The shoulder of a clinic robot has two open ends that need covers: 400 a year, all alike. They are the most visible parts of the arm, are wiped with disinfectant daily, and come off for service.

Each end is a round face, Ø127, with a Ø115 opening; take the face and its axis as datum. Four M4 threads, 9 mm deep, lie on a 107 mm circle, in bosses of Ø12 that reach into the opening from its wall. Inside, a cable bundle turns near the axis and comes up to 13 mm above the face.

People bump into the arm, so expect 100 N from a shoulder or a hip. The arm folds close to itself, so stay below 25 mm in height and within Ø132. There should be no sharp edge, and no screw head standing out. There is money for tooling up to 200 mm across.

A visible, rounded cover needed 400 times a year justifies a mould, and at Ø128 it stays small. ABS moulds cleanly and can be coloured through, so scratches don't show another colour.

The cap is 24 mm high, which stays below 25, with a 2.5 mm wall. Its middle is dished by 3.5 mm, which stiffens the crown and still leaves 18 mm inside, 5 mm more than the cables' 13. A cap 20 mm high would leave only 1 mm, too little for a push of 100 N: on the middle of the dish it would bend even a disc of 37.5 mm radius with a rigidly held edge by 0.9 mm (ABS, 2200 N/mm²), and this edge gives too, so the cap would press on the cables. The 5 mm are enough: even a flat disc as wide as the crown, 51 mm in radius, whose edge only rests on its support, would bend by 3.9 mm. The edge slopes down and is rounded.

The M4 heads lie in 10 mm wells whose floors are 8 mm above the face. A post under each well carries the clamping force straight to the metal, not through the thin skin. A 16 mm screw then engages 8 mm of thread. The wells' mouths and the rim's lower edge have a radius of 0.5 mm. Without it the mouths would have a sharp edge of about 40° on the slope, and the rim, which stands 0.5 mm out past the face, a square one; the brief allows neither.

A spigot of Ø113.4 reaches 2 mm into the opening, and is cut away round the four bosses. With 0.8 mm of play all round it only guides the cap on; the screws in their Ø4.5 holes centre it, to about 0.25 mm. Wells and posts have 1° of draft and nothing is undercut, so a mould in two halves, parted just above the rim's radius, is enough.

The part in CadQuery (millimetres):

```python
"""Shoulder cap."""

import math
import cadquery as cq

CLEAR = {2.5: 2.9, 3: 3.4, 4: 4.5, 5: 5.5, 6: 6.6, 8: 9}
MOULD_DRAFT = 1
SHOULDER_CAP = dict(d=128, rim=9, crown=102, dish=78, pcd=107, bore=115)
CAP_HIGH = 24
CAP_WALL = 2.5
CAP_DISH = 3.5
CAP_M = 4
CAP_SEAT = 8
CAP_SPOT = 10
CAP_BOSS = 12
CAP_EDGE = 0.5  # radius of the rim's lower edge and of the wells' mouths


def half_section(profile):
    """The outline to revolve about z; corners are diameter, z and edge: a positive edge rounds, a negative one chamfers."""
    points = [cq.Vector(c[0] / 2, c[1]) for c in profile]
    section = cq.Workplane("XZ")
    for k, (p, corner) in enumerate(zip(points, profile)):
        r = corner[2] if len(corner) > 2 else 0
        back = (points[k - 1] - p).normalized()
        on = (points[(k + 1) % len(points)] - p).normalized()
        half = back.getAngle(on) / 2
        reach = r / math.tan(half) if r > 0 else -r
        a, b = p + back * reach, p + on * reach
        section = section.lineTo(a.x, a.y) if k else section.moveTo(a.x, a.y)
        if r > 0:
            middle = p + (back + on).normalized() * (r / math.sin(half) - r)
            section = section.threePointArc((middle.x, middle.y), (b.x, b.y))
        elif r < 0:
            section = section.lineTo(b.x, b.y)
    return section.close()


def drafted(d, z0, z1):
    """A moulded boss or well, d across at z0 and widening toward z1."""
    high = abs(z1 - z0)
    wide = d / 2 + high * math.tan(math.radians(MOULD_DRAFT))
    return cq.Solid.makeCone(d / 2, wide, high, cq.Vector(0, 0, z0), cq.Vector(0, 0, z1 - z0))


def cap_holes(pcd):
    r = pcd / 2
    return [(r, 0), (0, r), (-r, 0), (0, -r)]


def at_screws(r, solid):
    """The solid at each of the four screws, turned with them."""
    return cq.Workplane("XY").polarArray(r, 0, 360, 4).eachpoint(lambda loc: solid.moved(loc), True)


def cap_form(d, rim, crown, dish, pcd):
    """The cap's outside, with the wells for its screws."""
    floor = CAP_HIGH - CAP_DISH
    # the surfaces' seams are turned away from the slope under the wells, where the fillet is sharpest
    form = (
        half_section([(0, floor), (dish - 3, floor, 2), (dish, CAP_HIGH, 1.5), (crown, CAP_HIGH, 4), (d - 0.4, rim, 4), (d, 0, CAP_EDGE), (0, 0)])
        .revolve(360, (0, 0), (0, 1))
        .rotate((0, 0, 0), (0, 0, 1), 45)
        .cut(at_screws(-pcd / 2, drafted(CAP_SPOT, CAP_SEAT, CAP_HIGH + 1)))
    )

    def is_mouth(e):
        near = min(math.dist((e.Center().x, e.Center().y), p) for p in cap_holes(pcd))
        return e.BoundingBox().zmin > CAP_SEAT + 1 and near < CAP_SPOT / 2 + 1

    return form.edges().filter(is_mouth).fillet(CAP_EDGE)


def joint_cap(d, rim, crown, dish, pcd, bore):
    w, roof, floor, lip = CAP_WALL, CAP_HIGH - CAP_WALL, CAP_HIGH - CAP_DISH - CAP_WALL, bore - 1.6
    ribs = (
        cq.Workplane("XY", origin=(0, 0, CAP_SEAT - w))
        .polarArray(pcd / 2, 0, 360, 4)
        .rect(CAP_BOSS, 9, centered=(False, True))
        .extrude(CAP_HIGH, taper=-MOULD_DRAFT)
    )
    room = (
        half_section([(0, floor), (dish - 1, floor, 3), (dish + w + 1, roof, 0.5), (crown - 2, roof, 1.5), (d - 2 * w - 0.4, rim - 1, 1.5), (d - 2 * w, 0), (0, 0)])
        .revolve(360, (0, 0), (0, 1))
        .cut(at_screws(pcd / 2, drafted(2 * CAP_M + 1, 0, CAP_SEAT)))
        .cut(at_screws(pcd / 2, drafted(CAP_SPOT + 3.6, CAP_SEAT - w, CAP_HIGH)))
        .cut(ribs)
    )
    spigot = (
        half_section([(lip, -2, -0.5), (lip + 0.4, roof), (lip - 3.6, roof), (lip - 3, -2)])
        .revolve(360, (0, 0), (0, 1))
        .cut(cq.Workplane("XY").pushPoints(cap_holes(pcd)).circle((CAP_BOSS + 5) / 2).extrude(-2))
    )
    above = cq.Workplane("XY").box(d, d, CAP_HIGH, centered=(True, True, False))
    return (
        cap_form(d, rim, crown, dish, pcd)
        .cut(room.cut(spigot))
        .union(spigot.cut(above))
        .cut(at_screws(pcd / 2, drafted(CLEAR[CAP_M], CAP_SEAT, 0)))
    )


result = joint_cap(**SHOULDER_CAP)
```
